The state of a pool robot has to be seen from the poolside through a slot in the nose of its shell, 240.3 mm wide and 7.3 mm high in a wall 2.8 mm thick. The slot rises 8 mm from its middle to each end, and seen from above the nose falls back by about 29 mm over the same distance. A potted three-colour light strip, 239 by 6 mm, has to lie against the part's back; water stands on both sides, the sun shines on the front, and 30,000 are needed each year.

It has to pass light and survive knocks on the nose, so it is polycarbonate, in a UV-stabilised grade, because the plain one yellows and turns brittle in the sun. A moulding can follow the shell's double curve, which a cut strip could not.

The bar fills the slot with about 0.2 mm to spare all round at the front, growing to 0.35 mm at its ends, and stands 0.3 mm proud, so no recess is left to catch dirt. Behind the wall a flange reaches 2.5 mm further all round. It stops the bar from being pushed out, gives the glue its area and hides the slot's edge.

The back runs parallel to the shell, 1.8 mm behind its inner face, so the light strip lies flat along the whole length. The sides have 1 degree of draft and narrow toward the front, which lets the bar go in from inside. No seal is needed, since water is on both sides and the strip is potted.

The part in build123d (millimetres):

```python
"""Light bar."""

import math
from functools import cache
from itertools import accumulate
from build123d import *

DRAFT = 1
HOOD_RINGS = [
    [(185, 0, 108), (185, 50, 108), (185, 102, 108), (184, 153, 108), (180, 200, 108), (155, 224, 108), (118, 235, 108), (66, 241, 108), (0, 243, 108)],
    [(183, 0, 163), (183, 50, 163), (183, 100, 163), (181, 150, 163), (175, 191, 162), (149, 212, 158), (113, 223, 155), (64, 229, 153), (0, 231, 152)],
    [(179, 0, 189), (179, 48, 189), (178, 95, 188), (175, 138, 186), (165, 175, 180), (139, 194, 175), (106, 208, 171), (60, 217, 169), (0, 219.5, 169)],
    [(172, 0, 204), (171, 46, 204), (168, 88, 202), (161, 124, 199), (149, 151, 195), (127, 180, 187), (100, 199, 181), (57, 210.5, 178), (0, 214, 177)],
    [(168, 0, 214), (167, 45, 214), (163, 85, 213), (155, 120, 212), (144, 146, 211), (123, 174, 205), (96, 194, 199), (55, 205, 195), (0, 209, 193)],
    [(160, 0, 236), (159, 43, 236), (155, 81, 236), (147, 114, 236), (136, 139, 236), (115, 164, 236), (89, 182, 236), (51, 191, 236), (0, 194, 236)],
]
SHELL_WALL = 2.8
LAMP_LINE, LAMP_HEIGHT = [(0, 181.5), (45, 182), (85, 185), (120, 189.5)], 7
LAMP_Y, LAMP_R = 212, 190  # a rough arc of the nose, seen from above, that the draft is counted from
END = Plane.XZ


def lean(height, degrees=DRAFT):
    return abs(height) * math.tan(math.radians(degrees))


def mirrored(half):
    """The whole outline, from a half that begins and ends on its axis."""
    return [*half, *[(-p[0], *p[1:]) for p in half[-2:0:-1]]]


def quartered(quarter):
    """The whole outline, from the quarter between +x and +y; it begins at a corner."""
    half = [*[(p[0], -p[1], *p[2:]) for p in quarter[:0:-1]], *quarter]
    whole = mirrored(half)
    return whole[4:] + whole[:4]


def lofted(rings, ruled=False, pace=None):
    """A solid through closed smooth curves; the first and the last are flat."""
    pace = pace or rings[len(rings) // 2]
    run = [0, *accumulate(math.dist(a, b) for a, b in zip(pace, pace[1:] + pace[:1]))]
    return Solid.make_loft([Wire([Edge.make_spline([Vector(*p) for p in ring], periodic=True, parameters=run)]) for ring in rings], ruled)


def eased(rings, count):
    """Rings at even steps, on curves that pass through the given ones and never overshoot them."""
    rows = [[c for p in ring for c in p] for ring in rings]
    steps = [math.sqrt(math.dist(a, b)) for a, b in zip(rows, rows[1:])]
    rates = [[(v - u) / h for u, v in zip(a, b)] for a, b, h in zip(rows, rows[1:], steps)]
    slopes = [rates[0], *([2 * p * q / (p + q) if p * q > 0 else 0 for p, q in zip(a, b)] for a, b in zip(rates, rates[1:])), rates[-1]]
    out = []
    for i in range(count):
        s, k = i * sum(steps) / (count - 1), 0
        while k < len(steps) - 1 and s > steps[k]:
            s, k = s - steps[k], k + 1
        t, h = s / steps[k], steps[k]
        row = [(1 + 2 * t) * (1 - t) ** 2 * a + t * (1 - t) ** 2 * h * p + t * t * (3 - 2 * t) * b + t * t * (t - 1) * h * q
               for a, b, p, q in zip(rows[k], rows[k + 1], slopes[k], slopes[k + 1])]
        out.append([tuple(row[j:j + 3]) for j in range(0, len(row), 3)])
    return out


def skin(rings, inset=0, count=14, pace=None):
    """A sculpted solid through rings that run anticlockwise and rise along z, or the room inside a wall of that thickness."""
    grid = [[Vector(*p) for p in ring] for ring in eased(rings, count)]
    moved = []
    for k, ring in enumerate(grid):
        below, above, points = grid[max(k - 1, 0)], grid[min(k + 1, count - 1)], []
        for i, p in enumerate(ring):
            along = (ring[(i + 1) % len(ring)] - p).normalized() + (p - ring[i - 1]).normalized()
            out = along.cross(above[i] - below[i]).normalized()
            if k in (0, count - 1):
                out = Vector(out.X, out.Y, 0) / (out.X ** 2 + out.Y ** 2)
            points.append(tuple(p - out * inset))
        moved.append(points)
    return lofted(moved, pace=pace or [tuple(p) for p in grid[count // 2]])


@cache
def hood(inset=0):
    return skin([quartered(ring) for ring in HOOD_RINGS], inset, 20)


@cache
def lamp_slot(grow=0, draft=0):
    """The light bar's outline, drawn out along y; its draft narrows it toward the front."""
    def wire(g, depth):
        line = [(x + g * (x == LAMP_LINE[-1][0]), z) for x, z in LAMP_LINE]
        top, low = ([Vector(s * (x - cut * (x > 100)), z + up, depth(x)) for s, part in ((-1, line[:0:-1]), (1, line)) for x, z in part]
                    for up, cut in ((LAMP_HEIGHT / 2 + g, 0), (-LAMP_HEIGHT / 2 - g, 3)))
        pace = [s * x for s, part in ((-1, LAMP_LINE[:0:-1]), (1, LAMP_LINE)) for x, _ in part]
        return Wire([Edge.make_spline(top, parameters=pace), Edge.make_line(top[-1], low[-1]), Edge.make_spline(low[::-1], parameters=pace), Edge.make_line(low[0], top[0])])
    if not draft:
        return END * Solid.extrude(Face(wire(grow, lambda x: 150)), (0, 0, 100))
    g, front = lean(12, draft), lambda x: LAMP_Y - x * x / (2 * LAMP_R)
    return END * Solid.make_loft([wire(grow + g, lambda x: 150), wire(grow + g, lambda x: front(x) - 12), wire(grow - g, lambda x: front(x) + 12), wire(grow - g, lambda x: 250)], True)


with BuildPart() as bar:
    add(lamp_slot(-0.05, DRAFT) & hood(-0.3))
    add(lamp_slot(2.5, DRAFT) & hood(SHELL_WALL + 0.05))  # flange
    add(hood(SHELL_WALL + 1.8), mode=Mode.SUBTRACT)

result = bar.part
```
